This is the body of a sealed, fanless servo motor. It holds the stator, sheds its heat and joins two end castings. Datum: front end, z rearward, y up.

- Stator: steel, 169.9 mm diameter, z 62 to 287, entered from the rear, 97.3 Nm. Our shrink fits stop at 0.1 mm.
- Front casting: spigot 167.88 x 8, eight M6 at (±57.5, ±78) and (±78, ±57.5).
- Rear casting at z 339: spigot 170.88 x 8, four M6 at (±57.5, ±78).
- A 3 mm dowel at each end, 90 below the axis.
- 18 mm bolt heads at (±76, ±76), reached by a key from behind.
- On top: terminal box, four M4 on a 39.7 square round z 308.5; 25 mm bushing for a 9 mm wall at x 3.5, z 307.5; M4 earth screw at x −14.5, z 308.5.
- Two M8 lifting eyes.
- Rating plate on the −x side: 1.6 mm rivets at y 5.5, z 19 and 90.

Coolant spray; 3,000 a year.

The section is the same from end to end, so I extrude it in 6063-T6, which conducts heat well, saw it 2 mm too long and face both ends in the lathe to 339 mm, so that the castings seat square. It is 190 mm square. Each side has a flat band 71 mm wide for box and plate, with grooves beside it that add cooling surface. The corners are open channels, and the bolt heads clear their inner wall by 1 mm.

The 166 mm bore is turned in steps that grow rearward: 168, 170 and 171 mm. The stator passes the rear bore freely and stops on the step at z 62. Its seat leaves 0.1 mm for epoxy cured at 150 °C. On cooling, the aluminium closes 0.25 mm more than the steel and keeps the film squeezed, which a 0.1 mm shrink fit could not do when hot.

The top band is milled 0.5 mm deep, for a flat sealing face and the 9 mm wall. The eyes screw into spot faces in the top at x ±53.5, cut 7 mm deep to just below the outer grooves. In the upper channels, at x ±82.5, even a ring turned lengthwise would overlap a 10 mm key to the upper bolt by 2.5 mm. Here the eyes sit 3 mm above the path of the 18 mm heads, so they can stay in and carry the motor until all four bolts are tight. Their threads are 14 mm deep for a 13 mm shank, which leaves 2.3 mm of wall between the drilled hole and the stator's seat. Paint protects the outside, but the end faces, the bore and the milled seat must stay bare, because the earth lug and both castings are earthed through them.

The model, in CadQuery:

```python
"""Housing, with z = 0 at its front end.

Sizes named ..._AT, and the eyes' stations, count from the motor's mounting face, FLANGE_T before that end.
LEAD_HOLE_X, EARTH_X and the eyes' side count toward -x.
"""

from math import cos, radians, sin, tan
import cadquery as cq

LEAD_IN = 0.7
PITCH = {2.5: 0.45, 3: 0.5, 4: 0.7, 5: 0.8, 6: 1, 8: 1.25, 10: 1.5}
TAP_DRILL = {2.5: 2.05, 3: 2.5, 4: 3.3, 5: 4.2, 6: 5, 8: 6.8, 10: 8.5}
DRILL_POINT = 140
FLANGE_T = 16
TIE = (57.5, 78)                                  # the screws into the housing
TIE_M = 6
TIE_DEPTH = 20
DOWEL_D = 3
DOWEL_L = 10
DOWEL_R = 90
DOWEL_OUT = 3.5
HOUSING_W, HOUSING_END_AT = 190, 355
HOUSING_L = HOUSING_END_AT - FLANGE_T
GROOVE_W = 6
GROOVES = ((38.5, 83), (49, 88.5), (58, 88.5))    # middle and floor of the grooves beside each band; the outer two end above the eyes' seats
CHANNEL, CHANNEL_R, CHANNEL_FILLET, FIN_TIP_R = 64, 97.5, 8, 1.2
FRONT_BORE, STATOR_SEAT, REAR_BORE = 168, 170, 171
EYE_X, EYE_M, EYE_DEPTH = 53.5, 8, 14             # beside the channels, so that a key passes to the upper bolts; 2.3 of wall stays over the stator's seat
EYE_SEAT_D, EYE_SEAT = 30, GROOVES[-1][1] - 0.5   # spot face, just under the floors of the outer grooves
EYES = ((1, 78, 25), (-1, 241, 38))               # side, station, how the ring is turned
PLATE_AT = 70.5
PLATE_UP = 5.5
RIVET_PITCH = 71
RIVET_D = 1.6
RIVET_HOLE_DEPTH = 6
LEAD_HOLE_D, LEAD_HOLE_X, LEAD_HOLE_AT = 25, -3.5, 323.5
EARTH_X, EARTH_M = 14.5, 4
BOX_SEAT_W, BOX_SEAT_R, BOX_SEAT_DEPTH = 51, 5, 0.5      # the top band is milled flat under the box's foot
BOX_SEAT = HOUSING_W / 2 - BOX_SEAT_DEPTH
STACK_AT = 78
STACK_L = 225
STACK_END_AT = STACK_AT + STACK_L
BOX_AT = 324.5
FOOT_PITCH, FOOT_M, FOOT_DEPTH = 39.7, 4, 7


def polar(r, angle):
    return r * cos(radians(angle)), r * sin(radians(angle))


def ring_of(r, count, start=0):
    return [polar(r, start + 360 * k / count) for k in range(count)]


def corners(x, y):
    return [(x, y), (-x, y), (-x, -y), (x, -y)]


FRONT_TIES = corners(*TIE) + corners(*TIE[::-1])
REAR_TIES = corners(*TIE)
DOWEL_PLACE = (0, -DOWEL_R)
FOOT_HOLES = corners(FOOT_PITCH / 2, FOOT_PITCH / 2)
RIVET_HOLES = ring_of(RIVET_PITCH / 2, 2)


def turned(points):
    """The solid of revolution about Z of a half section (r, z)."""
    return cq.Workplane("XZ").polyline(points).close().revolve(360, (0, 0, 0), (0, 1, 0))


def point_of(d):
    return d / 2 / tan(radians(DRILL_POINT / 2))


def drill_depth(m, depth):
    return round(depth + 2 * PITCH[m], 1)


def drilled(d, depth):
    """A blind hole, from z = 0 downward."""
    return turned([(0, 0), (d / 2, 0), (d / 2, -depth), (0, -depth - point_of(d))])


def tapped(m, depth):
    """A blind tapped hole, from z = 0 downward."""
    core, deep = TAP_DRILL[m], drill_depth(m, depth)
    return turned([(0, 0), (m / 2, 0), (m / 2, -depth), (core / 2, -depth), (core / 2, -deep), (0, -deep - point_of(core))])


def facing(tool, places, normal):
    """Copies of a hole at the places, each opening toward the normal."""
    return cq.Workplane("XY").newObject(
        [tool.val().moved(cq.Location(cq.Plane(origin=place, normal=normal))) for place in places]
    )


def reach(edge):
    """How far an edge along Z lies from the middle, across the flats."""
    center = edge.Center()
    return max(abs(center.x), abs(center.y))


def housing_profile():
    half = HOUSING_W / 2
    body = (
        cq.Workplane("XY").rect(HOUSING_W, 2 * CHANNEL).extrude(HOUSING_L)
        .union(cq.Workplane("XY").rect(2 * CHANNEL, HOUSING_W).extrude(HOUSING_L))
        .union(cq.Workplane("XY").circle(CHANNEL_R).extrude(HOUSING_L))
        .intersect(cq.Workplane("XY").rect(HOUSING_W, HOUSING_W).extrude(HOUSING_L))
        .edges("|Z").filter(lambda e: reach(e) < half - 1).fillet(CHANNEL_FILLET)
    )
    for middle, floor in GROOVES:
        grooves = (
            cq.Workplane("XY")
            .pushPoints([(half, middle), (half, -middle)])
            .slot2D(2 * (half - floor), GROOVE_W)
            .extrude(HOUSING_L)
        )
        for angle in (0, 90, 180, 270):
            body = body.cut(grooves.rotate((0, 0, 0), (0, 0, 1), angle))
    return body.edges("|Z").filter(lambda e: reach(e) > half - 0.01).fillet(FIN_TIP_R)


HOUSING_BORE = [(REAR_BORE / 2 + LEAD_IN, HOUSING_L), (REAR_BORE / 2, HOUSING_L - 2), (REAR_BORE / 2, STACK_END_AT - FLANGE_T + 3), (STATOR_SEAT / 2, STACK_END_AT - FLANGE_T + 1),
                (STATOR_SEAT / 2, STACK_AT - FLANGE_T), (FRONT_BORE / 2, STACK_AT - FLANGE_T), (FRONT_BORE / 2, 2), (FRONT_BORE / 2 + LEAD_IN, 0)]
HOUSING_BOX_SEAT = (0, BOX_SEAT, BOX_AT - FLANGE_T)
HOUSING_FOOT_HOLES = [(x, BOX_SEAT, BOX_AT - FLANGE_T + y) for x, y in FOOT_HOLES]
HOUSING_EYE_HOLES = [(-side * EYE_X, EYE_SEAT, station - FLANGE_T) for side, station, _ in EYES]
HOUSING_RIVET_HOLES = [(-HOUSING_W / 2, PLATE_UP, PLATE_AT - FLANGE_T + z) for z, _ in RIVET_HOLES]
HOUSING_LEAD_HOLE = (-LEAD_HOLE_X, BOX_SEAT, LEAD_HOLE_AT - FLANGE_T)
HOUSING_EARTH_HOLE = (-EARTH_X, BOX_SEAT, BOX_AT - FLANGE_T)
DOWEL_DEPTH = DOWEL_L - DOWEL_OUT + 1

front, rear, up = (0, 0, -1), (0, 0, 1), (0, 1, 0)
tie_hole = tapped(TIE_M, TIE_DEPTH)
dowel_hole = drilled(DOWEL_D, DOWEL_DEPTH)
box_seat = (
    cq.Workplane("XZ", origin=HOUSING_BOX_SEAT)
    .rect(BOX_SEAT_W, BOX_SEAT_W)
    .extrude(-BOX_SEAT_DEPTH)
    .edges("|Y").fillet(BOX_SEAT_R)
)
eye_seats = (
    cq.Workplane("XZ", origin=(0, EYE_SEAT, 0))
    .pushPoints([(x, z) for x, _, z in HOUSING_EYE_HOLES])
    .circle(EYE_SEAT_D / 2)
    .extrude(-(HOUSING_W / 2 - EYE_SEAT))
)
lead_hole = cq.Workplane("XZ", origin=HOUSING_LEAD_HOLE).circle(LEAD_HOLE_D / 2).extrude(15)

housing = (
    housing_profile()
    .cut(turned([(0, HOUSING_L), *HOUSING_BORE, (0, 0)]))
    .cut(facing(tie_hole, [(x, y, 0) for x, y in FRONT_TIES], front))
    .cut(facing(tie_hole, [(x, y, HOUSING_L) for x, y in REAR_TIES], rear))
    .cut(facing(dowel_hole, [(*DOWEL_PLACE, 0)], front))
    .cut(facing(dowel_hole, [(*DOWEL_PLACE, HOUSING_L)], rear))
    .cut(box_seat)
    .cut(facing(tapped(FOOT_M, FOOT_DEPTH), HOUSING_FOOT_HOLES, up))
    .cut(eye_seats)
    .cut(facing(tapped(EYE_M, EYE_DEPTH), HOUSING_EYE_HOLES, up))
    .cut(lead_hole)
    .cut(facing(tapped(EARTH_M, FOOT_DEPTH), [HOUSING_EARTH_HOLE], up))
    .cut(facing(drilled(RIVET_D, RIVET_HOLE_DEPTH), HOUSING_RIVET_HOLES, (-1, 0, 0)))
)

result = housing
```
